- Seals a robot vacuum's blower to the air duct below it, and keeps the blower's hum out of the duct.
- Duct: a flat top 47 mm in diameter, with a 32 mm hole in the middle.
- Blower: a flat underside, 50 mm across, with a 30 mm inlet on the same axis, clamped from above so that it stops 2 mm over the duct.
- Suction in the duct: up to 7 kPa. The blower turns at 25,000 rpm.
- Heights of the two faces scatter by a few tenths of a millimetre.
- Dry, filtered air. Assembled once, by hand.
- 300,000 a year, at a price of next to nothing.

Two flat faces and a low pressure need only a flat ring, so I cut it from sheet foam. It needs just a cutting die, and foam also keeps the blower from touching the duct.

The hole is 32 mm, the same as the duct's, so no edge hangs into the air stream. The outside is 44 mm. That leaves 1.5 mm of the duct's flat top free all round for placing it by hand, and gives a sealing band 6 mm wide.

The sheet is 3 mm thick and is squeezed to 2 mm, by a third. If the faces are a few tenths further apart, it is still squeezed by more than a fifth. The suction helps: 7 kPa on the 32 mm hole draws the blower down with 5.6 N, which presses the ring harder just when it has to seal.

The part in FreeCAD (millimetres):

```python
"""Fan gasket."""

import FreeCAD as App
import Part
from FreeCAD import Vector

FAN_GASKET = (44, 32, 3)


def ring(outer, inner, z0, z1):
    base = Vector(0, 0, z0)
    boss = Part.makeCylinder(outer / 2, z1 - z0, base)
    bore = Part.makeCylinder(inner / 2, z1 - z0, base)
    return boss.cut(bore)


result = ring(*FAN_GASKET[:2], 0, FAN_GASKET[2])
Part.show(result)
```
